Each of the two light beams in our spectrophotometer ends at a photodiode on a small upright circuit board. The signal is tiny, and a xenon lamp flashes nearby, so the diode needs screening from electrical noise and from stray light. The same part holds board and lens on the optical bench. With two per instrument, that makes 6,000 a year.

Take the beam's axis and the board's front face as datum, seen from the light's side. The board is 24 mm wide and runs from 13 mm above the beam to 51 mm below, through a slot in the bench. It has two 2.7 mm holes with ground pads: 8.5 mm right and 9.5 mm up, and 8.5 mm left and 22.5 mm down.

The lens is 15 mm across, with its flat back 9.2 mm in front of the board. The bench's top is 26 mm below the beam, with screw holes 17 mm to each side, 5 mm in front of the board. Keep within 15 mm of the board. Loads are a few grams.

One moulding can be screen, lens holder and bracket if the plastic conducts. Polycarbonate filled with carbon does, and it is black as well. At 6,000 a year a mould is reasonable.

The part is a box open towards the board, with 2 mm side walls and a 1.8 mm front. Two bosses run from the front to the board's ground pads, so the screws that hold the board also earth the screen. Their holes are 6 mm deep and blind, and the screws form their own thread.

The front stands 10 mm from the board. A 15.2 mm seat, 0.8 mm deep, puts the lens's back at 9.2 mm. The 13 mm opening behind it leaves a ledge 1 mm wide to bond the lens on.

Two ears, 3 mm thick, stand on the bench beside the slot. Their 3.4 mm holes give a 2.9 mm screw a little play for aligning the lens. They are the two ends of one bar that runs under the box.

The model, in CadQuery:

```python
"""Detector shield, lying with its front up.

The origin is where the beam's axis meets the board's front face. z runs towards the light, and y is upward on the bench.
"""

from math import radians, tan
import cadquery as cq

WALL = 3
PILOT = {2.2: 1.8, 2.9: 2.4, 3.5: 2.9}
CLEAR = {2.2: 2.5, 2.9: 3.4, 3: 3.4, 3.5: 4.5}
BENCH_Z = 80
BEAM_Z = 106
LENS_D = 15
LENS_SEAT = 0.8
DETECTOR_T = 10
DETECTOR_EAR = 17
DETECTOR_BOARD, DETECTOR_HOLES = (-12, 12, -51, 13), [(8.5, 9.5), (-8.5, -22.5)]


def peg(points, d, root, tip, draft=0.6):
    """Round bosses or cored holes, d across at the root and narrowing to the tip."""
    h = abs(tip - root)
    cone = cq.Solid.makeCone(
        d / 2, d / 2 - h * tan(radians(draft)), h,
        cq.Vector(0, 0, root), cq.Vector(0, 0, 1 if tip > root else -1),
    )
    return cq.Workplane("XY").pushPoints(points).eachpoint(lambda loc: cone.moved(loc))


def pilot(screw, mouth, bottom, points):
    """Cored holes in which a screw forms its thread."""
    return peg(points, PILOT[screw], mouth, bottom)


def pull(x0, x1, y0, y1, height, r=0, draft=0.6):
    """Extrudes a rectangular plan up from z = 0, narrowing to the top."""
    plan = cq.Sketch().rect(x1 - x0, y1 - y0)
    if r:
        plan = plan.vertices().fillet(r).reset()
    return (
        cq.Workplane("XY", origin=((x0 + x1) / 2, (y0 + y1) / 2, 0))
        .placeSketch(plan)
        .extrude(height, taper=draft)
    )


left, right, _, top = DETECTOR_BOARD
foot = BENCH_Z - BEAM_Z

ear_holes = (
    cq.Workplane("XZ", origin=(0, foot + WALL, DETECTOR_T / 2))
    .pushPoints([(-DETECTOR_EAR, 0), (DETECTOR_EAR, 0)])
    .circle(CLEAR[2.9] / 2)
    .extrude(40)
)

result = (
    pull(left - 0.5, right + 0.5, foot + 1, top + 0.5, DETECTOR_T, r=1, draft=0.5)
    .union(pull(-DETECTOR_EAR - 4, DETECTOR_EAR + 4, foot, foot + WALL, DETECTOR_T, draft=0.5))
    .cut(pull(left + 1.5, right - 1.5, foot + 2, top - 1.5, DETECTOR_T - 1.8, r=2, draft=1))
    .union(peg(DETECTOR_HOLES, 5.4, DETECTOR_T - 1, 0))
    .cut(pilot(2.2, 0, 6, DETECTOR_HOLES))
    .cut(cq.Workplane("XY").circle((LENS_D - 2) / 2).extrude(DETECTOR_T))
    .cut(
        cq.Workplane("XY", origin=(0, 0, DETECTOR_T - LENS_SEAT))
        .circle((LENS_D + 0.2) / 2)
        .extrude(LENS_SEAT)
    )
    .cut(ear_holes)
)
```
